Between the flat underside of a small quadcopter's floor and its strapped-on battery (24 × 48 mm, 37 g) goes a pad that stops the battery sliding and keeps a gap open for cooling air. From the floor's centre, it has to leave free a 9 mm hole in the middle, two air windows 9 mm wide and 8 mm long at y ±13, four screw seats of 4.4 mm at (±10, ±10), two more at (±8.4, 16.3), and strap slots that begin at x ±12. A hard knock on the craft pushes the battery sideways with about 6.3 N; 10,000 pads are needed a year.

The pad must grip, give a little and stand off the floor, so it is 2 mm foam, cut from strip on a steel-rule die and stuck to the floor. The 2 mm is the air gap to the windows.

Its outline follows what it must avoid. A cross 22 mm wide and 26 mm long, with arms 15 mm broad, leaves its four corners open for the board screws and stays 1 mm short of the strap slots. The ends of the long arm are cut out 9 mm wide over the windows, so air enters from front and rear between two short prongs. A 9 mm hole matches the floor's.

About 360 mm² of foam remains. The 6.3 N knock shears it at 0.018 MPa, which is little; whether the battery slips on its face depends on strap tension and needs a test. Corners have a 1 mm radius.

The model, in FreeCAD:

```python
"""Battery pad."""

import FreeCAD as App
import Part
from FreeCAD import Vector

CENTRE_HOLE_D, VENT_Y, VENT_SIZE = 9, 13, (9, 8)  # air enters by two windows in the floor
FOAM, FOAM_ARM, FOAM_T = (22, 26), 15, 2  # a cross that leaves the stack screws and the floor's windows free


def plate(length, width, y=0):
    """A plate of the foam's thickness, centred on x = 0 and the given y."""
    return Part.makeBox(length, width, FOAM_T, Vector(-length / 2, y - width / 2, 0))


cross = plate(FOAM[0], FOAM_ARM).fuse(plate(FOAM_ARM, FOAM[1]))
for y in (-VENT_Y, VENT_Y):
    cross = cross.cut(plate(*VENT_SIZE, y))
cross = cross.removeSplitter()

upright = [e for e in cross.Edges if e.BoundBox.ZLength > FOAM_T / 2]
pad = cross.makeFillet(1, upright)
pad = pad.cut(Part.makeCylinder(CENTRE_HOLE_D / 2, FOAM_T))

result = pad
Part.show(result)
```
